The beak of a 25 mm mechanical bird is opened by a spring and shut by a finger on a rocking lever. This is the spring.

- It is fixed to the rocking lever, 0.5 mm thick steel, on a straight seat 1.3 mm long.
- It presses on a round knob, 0.9 mm in diameter, at the end of the beak's own lever. The knob is about 5.8 mm from the start of the seat, and stands in the way of a straight line along the seat by 0.3 mm with the beak shut and nearly 0.4 mm with it open.
- The push on the knob has an arm of 2 mm about the beak's pivot with the beak shut, and 1.1 mm with it open. The beak needs at least 0.05 N mm to open reliably.
- Everything runs between two plates that are 0.7 mm apart.
- The beak opens 40 times a song, about 1.5 million times in five years, in dry indoor air.
- 150 a year.

Force here is measured in hundredths of a newton, so a straight leaf is enough and no coil has to be wound. The knob always stands at least 0.3 mm in its way; the leaf can be cut flat and gets its preload when it is fitted.

It is 5.8 long, of which 1.3 is soldered on the seat and 4.5 is free. A width of 0.5 matches the rocking lever and leaves 0.1 to each plate. At 0.1 thick its stiffness is 110,000 × 0.5 × 0.1³ / (4 × 4.5³) = 0.15 N/mm. Bent by 0.3 it gives 0.045 N, or 0.09 N mm on the shut beak. With the beak open about 0.06 is left, still above the 0.05 asked.

The stress at the seat is about 245 MPa at 0.3 and some 300 MPa with the beak open, which suits phosphor bronze. This metal also takes solder well and doesn't rust. Laser cutting makes so small a strip without a tool.

The part in FreeCAD (millimetres):

```python
"""Beak spring. A leaf on the rocker that opens the beak. It is drawn flat; once fitted, it is bent 0.3 by the knob of the shut beak's lever, which is its preload."""

import FreeCAD as App
import Part
from FreeCAD import Vector

THIN = 0.5
BEAK_LEAF = (5.8, 0.1)

length, thickness = BEAK_LEAF

result = Part.makeBox(length, THIN, thickness, Vector(0, -THIN / 2, 0))
Part.show(result)
```
